For a toy's remote control we need all seventeen keys, 100,000 sets a year. Each must close a comb of contacts on the board below.

Origin: middle of the board's top; y toward the nose.

- Board 48.2 × 92.6, egg-shaped. The lid's underside is at z 2.2 and its top at 3.8.
- The lid's openings lie 0.2 outside these shapes. Ovals, as x, y, width × height: (0, 22.7) 10×8.8; (18, 9.6) 9×7.6; (-16.2, -0.7), (0, -2), (16.2, -0.7), (-15.4, -11.8), (0, -13.1), (15.4, -11.8) 12×9.2; (±10.2, -23.1) 14.8×9.2; (±13.2, -34.7), (0, -38.2) 10.8×9.4. Four arrows, 20.4 wide and 10.6 long before rounding, point away from (0, 22.7); their bases are 7.2 from it in front, 7.4 behind and 10.2 at the sides.
- Lid posts 4.6 at (0, 42.6), (±16.6, 33.4), (±5.2, -31.5), with 5.7 collars ending at z 0.9.
- Lamp 3.8 at (-11.6, 36).
- Conductive pills, 4 × 0.5, are available.

Seventeen loose keys with springs would take long to assemble, so one silicone sheet carries them all. It is compression moulded, with a conductive pill laid in the mould under each key.

The sheet is 1.1 thick and has the board's outline. The lid's collars end at z 0.9, so they squeeze it by 0.2 round its five 5.0 post holes and hold it down without further parts.

Under each key the sheet is hollowed from below, 0.6 beyond the key's edge, down to a web of 0.3. The web bends when the key is pressed and brings it back. The pill hangs 0.45 above the board, which is the key's travel.

Three keys are held back so that their hollows stay within the sheet. With its tip rounded to only 1.6, the front arrow's hollow would run 0.3 into the post hole at (0, 42.6), and the collar would press on the web; the tip is rounded to 3.5, and those of the other arrows match it. At 10.8 × 9.4, the hollows of the keys at (±13.2, -34.7) would run 0.3 past the sheet's edge; these two keys are 9 × 8. Either size leaves 0.5 of full sheet beside the hollow. To keep the gap at 0.2, the lid's designer is asked for openings of 9.4 × 8.4 at these two keys, and for tips rounded to 3.7 in the arrows' openings.

A stroke displaces about half of the air in a hollow. With no way out for it, the keys would press hard, then be sucked down. So three grooves in the underside, 1.5 wide and 0.3 deep, run lengthwise; between them they join all seventeen hollows and lead to the sheet's rear edge.

The keys rise to z 7, 3.2 above the lid, so small fingers find them. They have 2 degrees of draft and tops rounded to 0.7. With 0.2 of gap in the lid's openings they move freely. A 4.2 hole lets the lamp through.

The model, in CadQuery:

```python
"""Key mat. Each key stands on a thin web, and is moulded onto a conductive pill.

Heights count from the remote's underside: the board's top, z 0 in the brief, is at z 21.2 here.
"""

import math
from itertools import accumulate
import cadquery as cq

POST_D = 4.6
REMOTE = [(0, 49), (11.3, 47), (20.5, 40), (25.7, 27.5), (26.8, 12), (25.8, -10), (23.2, -30), (18.6, -41.6), (10.3, -47.4), (0, -49)]
REMOTE_BOARD_Z = 21.2
MAT_T = 1.1
KEY_TOP = 28.2
REMOTE_SCREWS = [(0, 42.6), (-16.6, 33.4), (16.6, 33.4), (-5.2, -31.5), (5.2, -31.5)]
KEY_WEB, KEY_TRAVEL, PILL_D, PILL_T = (0.6, 0.3), 0.45, 4, 0.5  # the web's width and thickness
AIR_GROOVE, AIR_GROOVES = (1.5, 0.3), [(-14, 22.7), (0, 33.5), (14, 22.7)]  # width and depth; where each starts on its way to the rear edge
LAMP_AT = (-11.6, 36)
PAD_CENTRE, ARROW, ARROWS = (0, 22.7), [(-10.2, -4.4, 1.2), (10.2, -4.4, 1.2), (0, 6.2, 3.5)], [(0, 11.6), (90, 14.6), (180, 11.8), (270, 14.6)]
OVAL_KEYS = [(0, 22.7, 10, 8.8), (18, 9.6, 9, 7.6), (-16.2, -0.7, 12, 9.2), (0, -2, 12, 9.2), (16.2, -0.7, 12, 9.2), (-15.4, -11.8, 12, 9.2), (0, -13.1, 12, 9.2), (15.4, -11.8, 12, 9.2),
             (-10.2, -23.1, 14.8, 9.2), (10.2, -23.1, 14.8, 9.2), (-13.2, -34.7, 9, 8), (0, -38.2, 10.8, 9.4), (13.2, -34.7, 9, 8)]


def slope(degrees):
    return math.tan(math.radians(degrees))


def both_sides(half):
    """A closed outline from its right half, which starts and ends on the middle line."""
    return [*half, *[(-x, y) for x, y in half[-2:0:-1]]]


def smooth_outline(points, inset):
    """The points of a clockwise outline, drawn in by inset, and their spline parameters."""
    spots = [cq.Vector(x, y, 0) for x, y in points]
    following = spots[1:] + spots[:1]
    down = cq.Vector(0, 0, -1)
    moved = []
    for a, b, c in zip(spots[-1:] + spots[:-1], spots, following):
        before, after = down.cross((b - a).normalized()), down.cross((c - b).normalized())
        spot = b + (before + after).normalized() * inset
        moved.append((spot.x, spot.y))
    return moved, [0, *accumulate((c - b).Length for b, c in zip(spots, following))]


def oval(x, y, wide, high, z0, z1, draft):
    less = (z1 - z0) * slope(draft)
    return (
        cq.Workplane("XY", origin=(x, y, z0))
        .ellipse(wide / 2, high / 2)
        .workplane(offset=z1 - z0)
        .ellipse(wide / 2 - less, high / 2 - less)
        .loft(ruled=True)
    )


MAT_TOP = REMOTE_BOARD_Z + MAT_T


def arrow_outline(plane, grown):
    """The rounded triangle of an arrow key; its corners keep their centres as it grows."""
    _, (x, base, r), (_, tip, tip_r) = ARROW
    angle = math.atan2(tip - base, x)
    sin, cos = math.sin(angle), math.cos(angle)
    corner_x, corner_y = x - r / math.tan(angle / 2), base + r
    tip_y = tip - tip_r / cos
    r, tip_r = r + grown, tip_r + grown
    mid_x, mid_y = corner_x + r * math.cos(angle / 2), corner_y - r * math.sin(angle / 2)
    return (
        plane.moveTo(corner_x, corner_y - r)
        .threePointArc((mid_x, mid_y), (corner_x + r * sin, corner_y + r * cos))
        .lineTo(tip_r * sin, tip_y + tip_r * cos)
        .threePointArc((0, tip_y + tip_r), (-tip_r * sin, tip_y + tip_r * cos))
        .lineTo(-corner_x - r * sin, corner_y + r * cos)
        .threePointArc((-mid_x, mid_y), (-corner_x, corner_y - r))
        .close()
    )


def arrow(turn, far, z0, z1, grown, draft):
    bottom = arrow_outline(cq.Workplane("XY", origin=(0, far, z0)), grown)
    return (
        arrow_outline(bottom.workplane(offset=z1 - z0), grown - (z1 - z0) * slope(draft))
        .loft(ruled=True)
        .rotate((0, 0, 0), (0, 0, 1), turn)
        .translate((*PAD_CENTRE, 0))
    )


def keys(z0, z1, grown, draft):
    return [arrow(*a, z0, z1, grown, draft) for a in ARROWS] + [oval(x, y, w + 2 * grown, h + 2 * grown, z0, z1, draft) for x, y, w, h in OVAL_KEYS]


KEY_SPOTS = [
    (PAD_CENTRE[0] - (far - 0.8) * math.sin(math.radians(turn)), PAD_CENTRE[1] + (far - 0.8) * math.cos(math.radians(turn)))
    for turn, far in ARROWS
] + [k[:2] for k in OVAL_KEYS]
REMOTE_SHEET_INSET = 2.7

# The sheet, with its holes for the posts and the lamp
edge_points, edge_parameters = smooth_outline(both_sides(REMOTE), REMOTE_SHEET_INSET)
mat = (
    cq.Workplane("XY", origin=(0, 0, REMOTE_BOARD_Z))
    .spline(edge_points, periodic=True, parameters=edge_parameters, makeWire=True)
    .pushPoints(REMOTE_SCREWS)
    .circle((POST_D + 0.4) / 2)
    .pushPoints([LAMP_AT])
    .circle(4.2 / 2)
    .extrude(MAT_T)
)

for key in keys(MAT_TOP - 0.1, KEY_TOP, 0, 2):
    mat = mat.union(key)
mat = mat.edges(">Z").fillet(0.7)

for hollow in keys(REMOTE_BOARD_Z - 1, MAT_TOP - KEY_WEB[1], KEY_WEB[0], 0):
    mat = mat.cut(hollow)

(wide, deep), rear = AIR_GROOVE, REMOTE[-1][1]  # the grooves let the hollows breathe
for x, y in AIR_GROOVES:
    mat = mat.cut(
        cq.Workplane("XY", origin=(x, rear, REMOTE_BOARD_Z - 1))
        .box(wide, y - rear, 1 + deep, centered=(True, False, False))
    )

pills = (
    cq.Workplane("XY", origin=(0, 0, REMOTE_BOARD_Z + KEY_TRAVEL))
    .pushPoints(KEY_SPOTS)
    .circle(PILL_D / 2)
    .extrude(PILL_T)
)
mat = mat.cut(pills)

result = mat
```
